A 350 kg driverless vehicle drives at 45 m/min among people. This part is the springy core of its front bumper; a foam safety edge, 120 mm high, is slipped over it and glued.

Datum: x forward from the chassis' rear face, y from the centre line, z from the floor.

- Held at both ends by brackets with inner faces at y ±311, from x 545 to 600. Each has three 6.6 mm holes at x 575, z 64, 108 and 152.
- After a touch the vehicle needs up to 170 mm to stop. The front must give at least that far, push with less than 400 N, and spring back.
- A steering head behind it reaches x 1,147.
- The foam adds 13 mm on each face. The bumper may be 750 mm wide with it, and must cover the body's 630.
- Dry halls; 120 a year.

The part has to bend far and return, so it is hardened spring steel strip, cut flat by laser and then rolled to a loop about 1.96 m long.

Thickness is the main choice. Surface stress is E × t/2 × change of curvature. At 1.5 mm, 900 MPa allows a change of 1/170 mm; for the same bent shape a 2 mm strip would see 1,200 MPa and push more than twice as hard. I estimate 300 N at full give, to be tested.

The front face lies at x 1,338, which leaves nearly 180 mm before the foam inside meets the steering head. The front corners have 252 mm radii and the flanks 1,100. The tightest bend, of 80 mm just ahead of the brackets, turns by only 9°. With foam the loop is 696 mm wide.

The strip is 108 mm high, 6 less than the foam at each edge. Its ends lie inside the brackets, with three 6.6 mm holes each. It is powder coated black.

The part in OpenSCAD (millimetres):

```openscad
// Bumper strip.

$fn = 96;

SHELF_T = 4;
CLEAR_6 = 6.6;
HALF_WIDTH = 315;
SIDE_END = 520;
BUMPER_GAP = 25;
BUMPER_Z = 108;
STRIP_H = 108;
BRACKET_X = SIDE_END + BUMPER_GAP;
STRIP_Y = HALF_WIDTH - SHELF_T;
BUMPER_LOOP = [[612, STRIP_Y, 80], [900, 356, 1100], [1338, 247, 252]];  // corners of one half of the strip, with their radii
STRIP_T = 1.5;
ARC_STEP = 0.5;  // degrees per facet of a bend

function xy(p) = [p.x, p.y];
function way(a, b) = (xy(b) - xy(a)) / norm(xy(b) - xy(a));
function left(w) = [-w.y, w.x];
function reversed(list) = [for (i = [len(list) - 1 : -1 : 0]) list[i]];

// The arc round one corner, at a depth to the left of the line.
function bend(before, corner, after, t, depth) =
    let (
        a = way(before, corner),
        b = way(corner, after),
        turn = atan2(cross(a, b), a * b),
        side = sign(turn),
        radius = corner[2] + (turn > 0 ? t : 0),
        setback = radius * tan(abs(turn) / 2),
        centre = xy(corner) - a * setback + left(a) * side * radius,
        heading = atan2(a.y, a.x),
        steps = ceil(abs(turn) / ARC_STEP)
    )
    [for (i = [0 : steps])
        let (h = heading + turn * i / steps)
        centre - [-sin(h), cos(h)] * (side * radius - depth)];

// The line through corners, moved to the left by depth.
function edge(corners, t, depth) =
    let (n = len(corners))
    concat(
        [xy(corners[0]) + left(way(corners[0], corners[1])) * depth],
        [for (i = [1 : n - 2])
            each bend(corners[i - 1], corners[i], corners[i + 1], t, depth)],
        [xy(corners[n - 1]) + left(way(corners[n - 2], corners[n - 1])) * depth]
    );

// The section of a sheet, t thick, that lies to the left of the line through corners. A third number is a bend's inside radius.
module folded(t, corners) {
    polygon(concat(edge(corners, t, 0), reversed(edge(corners, t, t))));
}

module bumper_section(start) {
    half = concat([[start, STRIP_Y, 0]], BUMPER_LOOP);
    folded(STRIP_T, concat([for (p = half) [p.x, -p.y, p[2]]], reversed(half)));
}

// A hole from each place, the way that a screw goes in.
module strip_holes(d, depth = 30) {
    for (s = [-1, 1], k = [-1, 0, 1])
        translate([BRACKET_X + 30, s * HALF_WIDTH, BUMPER_Z + 44 * k])
            rotate([s * 90, 0, 0])
                cylinder(d = d, h = depth);
}

difference() {
    translate([0, 0, BUMPER_Z])
        linear_extrude(height = STRIP_H, center = true)
            bumper_section(BRACKET_X + 12);
    strip_holes(CLEAR_6);
}
```
